In the filter of a compressed-air unit, this part spins the incoming air, so that water is thrown on to the housing wall, and it locates the top of the filter element. On one vertical axis, with the lower face of the housing's riser as datum, it bears on that face (36 mm inside, 45 mm outside) and is held by an M6 threaded rod; the housing wall round it is 77.3 mm across at the datum and widens downward. The element, 44 mm outside and 38 mm inside, is pushed up from below and taken out for service while this part stays put; 4,000 l/min of free air at 8 bar passes down outside the part and back up through it, wet and oily at 5 to 50 °C, and 3,000 are needed a year from a tool that pays within 15,000.

The job is many thin vanes on a ring, at 3,000 a year, so I mould it in ABS. Ten vanes stand at 45° and are 9 mm high. Seen from above, each covers 11.5 mm of a 15.7 mm pitch at the 50 mm hub. They don't overlap, so the mould opens straight, without slides. They reach 76 mm across, which leaves less than 1 mm to the housing wall for air to slip past unspun.

The element stops against a 2.5 mm disc. Three fins centre it with 0.3 mm to spare on each side, and their sloping lower edges lead it home. The same fins carry the boss, which is threaded for the M6 rod; its bore is drawn at the thread's outside diameter, 6 mm. Screwed up against the riser, the cap stays when the element comes out.

Boss and fins leave about 780 mm² of the 35 mm opening. At 8 bar the flow is 4,000/60/9 = 7.4 l/s, or 9.5 m/s there.

The model, in FreeCAD:

```python
"""Swirl cap."""

import math
import FreeCAD as App
import Part
from FreeCAD import Vector

ROD_THREAD_D = 6
ELEMENT_BORE = 38
PLASTIC_WALL, SWIRL_D, SWIRL_HUB_D, SWIRL_H, VANES, VANE_H, VANE_T = 2.5, 76, 50, 12, 10, 9, 2.5
SWIRL_BORE, FINS, FIN_T = 35, 3, 2
BAFFLE_HUB_D = 12


def face(points):
    """A flat face from its corners."""
    return Part.Face(Part.makePolygon(points + points[:1]))


def polar(shape, count):
    """Copies of a shape, evenly spaced about z."""
    return Part.makeCompound([shape.rotated(Vector(0, 0, 0), Vector(0, 0, 1), i * 360 / count) for i in range(count)])


def turned(*points):
    """A solid about z from its half section (r, z)."""
    half = face([Vector(r, 0, z) for r, z in points])
    return half.revolve(Vector(0, 0, 0), Vector(0, 0, 1), 360)


def cored(outline):
    """The solid between an outline and the axis."""
    return turned((0, outline[0][1]), *outline, (0, outline[-1][1]))


def spokes(foot, top):
    """Bars round the swirl cap's hub, one at each vane, from their widths at foot and top."""
    x = SWIRL_HUB_D / 2 - 2.2
    section = face([Vector(x, y, -SWIRL_H) for y in foot] + [Vector(x, y, VANE_H - SWIRL_H) for y in top[::-1]])
    return polar(section.extrude(Vector(SWIRL_D / 2, 0, 0)), VANES)


def fin_outline(z, inset):
    """The outline of the fin on +x at height z, drawn in by inset."""
    x0, x1 = boss - 1 + inset, boss - 1 + guide - inset
    y = (FIN_T + 0.2) / 2 - inset
    return Part.makePolygon([Vector(x0, -y, z), Vector(x1, -y, z), Vector(x1, y, z), Vector(x0, y, z), Vector(x0, -y, z)])


VANE_FOOT, VANE_TOP = ([y - VANE_T / 2, y + VANE_T / 2] for y in (-VANE_H / 2, VANE_H / 2))  # at 45 degrees
UNDER_VANE = [-VANE_H / 2, VANE_TOP[1] + 0.4], [VANE_H / 2, VANE_TOP[1]]

hub, bore, boss = SWIRL_HUB_D / 2, SWIRL_BORE / 2, BAFFLE_HUB_D / 2
guide = ELEMENT_BORE / 2 - 0.3

# they carry the boss, and their slopes lead the element home
fin = Part.makeLoft([fin_outline(0, 0), fin_outline(-SWIRL_H, SWIRL_H * math.tan(math.radians(1)))], True, True)
fins = polar(fin, FINS).common(cored([(guide + 0.1, 0), (guide, -2 * PLASTIC_WALL), (boss + 0.5, -SWIRL_H)]))

vanes = spokes(VANE_FOOT, VANE_TOP).common(cored([(SWIRL_D / 2, -SWIRL_H), (SWIRL_D / 2 - 0.2, 0)]))
# under a vane the draft runs the other way
under_vanes = spokes(*UNDER_VANE).common(cored([(hub + 0.1, -SWIRL_H), (hub + 0.4, 0)]))

ring = turned((bore, 0), (hub - 0.2, 0), (hub, -SWIRL_H), (hub - 1, -SWIRL_H), (hub - PLASTIC_WALL + 0.1, 3 - SWIRL_H),
              (hub - PLASTIC_WALL - 0.1, -PLASTIC_WALL), (bore + 0.1, -PLASTIC_WALL))
rim = [e for e in ring.Edges if isinstance(e.Curve, Part.Circle) and abs(e.Curve.Radius - (hub - 0.2)) < 1e-4]
ring = ring.makeFillet(1, rim)

cap = ring.fuse(vanes).removeSplitter()
cap = cap.fuse(under_vanes).removeSplitter()
cap = cap.fuse(fins).removeSplitter()
cap = cap.fuse(cored([(boss - 0.3, 0), (boss - 0.5, -SWIRL_H)])).removeSplitter()
cap = cap.cut(Part.makeCylinder(ROD_THREAD_D / 2, SWIRL_H + 2, Vector(0, 0, -SWIRL_H - 1)))

result = cap.removeSplitter()
Part.show(result)
```
